A small toy motor drives a nylon crown gear at right angles to its shaft. This part is the pinion between them. Distances are in mm from the motor's front face.

- Shaft: 2 diameter, ends at 5.6; knurled to 2.08 from 3.2 to 5.2.
- Motor's bearing boss: 6.1 diameter, ends at 1.6.
- Crown gear: 29 teeth, module 0.5, 20 degrees, axis at 10.1. Its teeth lie from 2.05 to 3.05, with their tips 1.95 and their roots 3.0 from the shaft's axis.
- Hub of the crown gear: begins at 7.2.
- Reduction: about 3.2 to 1.
- Duty: 6,250 rpm, 1.65 mN m at stall, greased, indoors.
- The pinion must not creep along the shaft or split.
- 100,000 a year.

Nine teeth give 29:9, or 3.2 to 1. So few teeth would be badly undercut, so the profile is shifted by 0.4 module. The tip circle is 5.8 mm, which leaves 0.1 mm to the crown gear's roots.

Acetal runs well against nylon and moulds to size. The pinion starts at 1.8 mm, just clear of the motor's boss, and is 4.9 mm long, so it stops 0.5 mm short of the crown gear's hub.

Its bore is 1.99 mm. On the plain shaft that is a strain of 0.5%, low enough for the 0.83 mm wall under the teeth to last. The knurl bites in and carries the torque.

The outer end is closed and stops against the shaft, which sets the depth when it is pressed on. It also allows one central gate, sunk in a 0.3 mm dimple. The melt then flows evenly down the bore and leaves no weld line along it, where a pressed pinion would split.

CAD program (CadQuery, mm):

```python
"""Motor pinion. Its closed end stops on the shaft and takes a central gate in a dimple, so that no weld line runs along the bore.
Z runs outward from the pinion's inner end, which lies 1.8 from the motor's front face."""

from math import acos, cos, degrees, pi, radians, sin, tan
import cadquery as cq

LEAD = 0.3  # lead-in chamfers
SHAFT_D = 2
SHAFT_L = 5.6
MODULE, PRESSURE, SHIFT, BACKLASH = 0.5, 20, 0.4, 0.12
MOTOR_ADDENDUM = 0.9
MOTOR_TEETH = 9
PINION_FROM, PINION_L, GATE_DIMPLE, PINION_BORE = 1.8, 4.9, 0.3, 1.99  # from the motor's face; 12 MPa of hoop stress in the 0.83 wall, and the knurl carries the torque


def polar(radius, angle):
    return radius * cos(radians(angle)), radius * sin(radians(angle))


def slope(angle):
    return tan(radians(angle))


def turned(profile):
    """A (radius, z) profile revolved about Z."""
    return cq.Workplane("XZ").polyline(profile).close().revolve(360, (0, 0, 0), (0, 1, 0))


def tooth_half_angle(teeth, shift, r):
    """Half the angle, in degrees, that an involute tooth takes up at radius r."""
    pitch = MODULE * teeth / 2
    base = pitch * cos(radians(PRESSURE))
    there = acos(base / max(r, base))
    thickness = MODULE * (pi / 2 + 2 * shift * slope(PRESSURE)) - BACKLASH / 2
    return degrees(thickness / 2 / pitch + slope(PRESSURE) - radians(PRESSURE) - tan(there) + there)


def gear_radii(teeth, shift, addendum=1):
    """Root and tip radius."""
    line = MODULE * (teeth / 2 + shift)
    return line - 1.25 * MODULE, line + MODULE * addendum


def spur(teeth, shift, z0, z1, addendum=1):
    """Involute teeth from z0 to z1, the first one on +X; the roots are fully rounded below the base circle."""
    root, tip = gear_radii(teeth, shift, addendum)
    start = MODULE * teeth / 2 * cos(radians(PRESSURE))
    middle = (start + tip) / 2

    def at(r, side, n):
        return polar(r, n * 360 / teeth + side * tooth_half_angle(teeth, shift, r))

    profile = cq.Workplane("XY", origin=(0, 0, z0)).moveTo(*at(start, -1, 0))
    for k in range(teeth):
        profile = (
            profile.threePointArc(at(middle, -1, k), at(tip, -1, k))
            .lineTo(*at(tip, 1, k))
            .threePointArc(at(middle, 1, k), at(start, 1, k))
            .threePointArc(at(root, 0, k + 0.5), at(start, -1, k + 1))
        )
    return profile.close().extrude(z1 - z0)


# A hole with a lead-in at its mouth
r, floor = PINION_BORE / 2, SHAFT_L - PINION_FROM
bore = turned([(0, 0), (r + LEAD, 0), (r, LEAD), (r, floor), (0, floor)])

dimple_floor = PINION_L - GATE_DIMPLE
dimple = turned([
    (0, dimple_floor),
    (SHAFT_D / 2 - GATE_DIMPLE * slope(30), dimple_floor),
    (SHAFT_D / 2, PINION_L),
    (0, PINION_L),
])

pinion = spur(MOTOR_TEETH, SHIFT, 0, PINION_L, MOTOR_ADDENDUM).cut(bore).cut(dimple)

result = pinion
```
